A compound gear passes torque to a small servo's output gear. Datum: its lower face, on its axis. It turns freely on a fixed 1.2 mm steel pin. Its driver, on +X at 6.75 mm, is a nine-tooth pinion of module 0.4, shift 0.35, 4.6 mm over the tips, between Z 3.5 and 6.65; reduce its speed 2.67 times. On -X at 8.5 mm lies the output wheel, 23 teeth of module 0.5, shift 0.1, 12.4 mm over the tips, Z 0 to 3.5; reduce 2.3 times there. The output's 6.2 mm shaft continues upward past this gear. Another gear ends at Z -0.07 on the same pin. Above, a fixed 3 mm boss round the pin comes down to Z 5.92, and the ceiling is at Z 6.98. At stall it passes on 0.124 N m. The train is greased. Quantity: 100,000 a year.

The two ratios give 24 teeth for the wheel and ten for the pinion. The output wheel lies under the larger wheel, so the pinion is at the bottom, 3.95 mm tall. That covers the output's 3.5 mm face and leaves 0.45 mm between the two wheels.

The upper wheel is 10.4 mm over its tips. It passes the output shaft with 8.5 - 5.2 - 3.1 = 0.2 mm to spare, so it could hardly be larger. Its face is 2.7 mm.

A dish, 0.8 mm deep, lets the roof's boss come down inside the wheel, so the pin is held close to the load. The three gates are on the dish's floor, away from teeth and running faces.

I mould it in unfilled acetal, which runs well on a greased steel pin. The bore is 1.23 mm, 0.03 mm over the pin. The ten-tooth pinion has a profile shift of 0.45, which thickens its roots, and 1.5 mm of material remains between root and bore.

The part in CadQuery (millimetres):

```python
"""Third gear. High on the middle pin: pinion below, dished wheel above"""

import math
import cadquery as cq

# module, teeth, shift, tip_d
WHEEL_3 = (0.4, 24, 0.05, 10.4)
PINION_3 = (0.5, 10, 0.45, 6.4)
PRESSURE_ANGLE, BACKLASH = 20, 0.03
PIN_D = 1.2
GEAR_BORE = PIN_D + 0.03
LEAD_IN = 0.3
END_PLAY = 0.07
PASSING = 0.45
PIN_BOSS_TOP = 17.7
GEAR_1_FACE, GEAR_2_FACE, GEAR_3_FACE, OUTPUT_FACE = 0.85, 1.3, 2.7, 3.5
GEAR_1_Z = PIN_BOSS_TOP + END_PLAY
GEAR_2_Z = GEAR_1_Z + GEAR_1_FACE + PASSING
GEAR_3_Z = OUTPUT_Z = GEAR_2_Z + GEAR_2_FACE + PASSING
WHEEL_3_Z = OUTPUT_Z + OUTPUT_FACE + PASSING
TRAIN_TOP = WHEEL_3_Z + GEAR_3_FACE
GEAR_3_DISH, GEAR_3_DISH_R = 0.8, 3.2


def turned(points):
    """A half section in radius and Z, revolved about the Z axis."""
    return cq.Workplane("XZ").polyline(points).close().revolve(360, (0, 0), (0, 1))


def polar(r, angle):
    return r * math.cos(angle), r * math.sin(angle)


def teeth(gear, z, gap_first=False, thinning=BACKLASH / 2):
    """Involute spur teeth with round roots at height z; a tooth points along X, or a gap."""
    m, n, shift, tip_d = gear
    pressure = math.radians(PRESSURE_ANGLE)
    base, tip, root = m * n / 2 * math.cos(pressure), tip_d / 2, m * (n / 2 - 1.25 + shift)
    foot = root + 0.25 * m
    start = max(base, foot)

    def half(r):
        roll = math.acos(min(base / r, 1))
        thickness = math.pi / 2 + 2 * shift * math.tan(pressure) - thinning / m
        return thickness / n + math.tan(pressure) - pressure - math.tan(roll) + roll

    pitch, flank = 2 * math.pi / n, (start + tip) / 2
    outline = cq.Workplane("XY", origin=(0, 0, z)).moveTo(*polar(foot, gap_first / 2 * pitch - half(start)))
    for k in range(n):
        middle = (k + gap_first / 2) * pitch
        if start > foot:
            outline = outline.lineTo(*polar(start, middle - half(start)))
        outline = (
            outline.threePointArc(polar(flank, middle - half(flank)), polar(tip, middle - half(tip)))
            .lineTo(*polar(tip, middle + half(tip)))
            .threePointArc(polar(flank, middle + half(flank)), polar(start, middle + half(start)))
        )
        if start > foot:
            outline = outline.lineTo(*polar(foot, middle + half(start)))
        outline = outline.threePointArc(polar(root, middle + pitch / 2), polar(foot, middle + pitch - half(start)))
    return outline.close()


def socket_hole(d, mouth, floor, lead_in=LEAD_IN):
    """A blind hole with a lead-in at its mouth."""
    return turned([(0, mouth), (d / 2 + lead_in, mouth), (d / 2, mouth + math.copysign(lead_in, floor - mouth)), (d / 2, floor), (0, floor)])


wheel_z, top = WHEEL_3_Z - GEAR_3_Z, TRAIN_TOP - GEAR_3_Z
floor = top - GEAR_3_DISH
result = (
    teeth(PINION_3, 0, gap_first=True)
    .extrude(wheel_z)
    .union(teeth(WHEEL_3, wheel_z).extrude(GEAR_3_FACE))
    .cut(turned([(0, floor), (GEAR_3_DISH_R - GEAR_3_DISH / 2, floor), (GEAR_3_DISH_R, top), (0, top)]))
    .cut(socket_hole(GEAR_BORE, 0, floor))
)
```
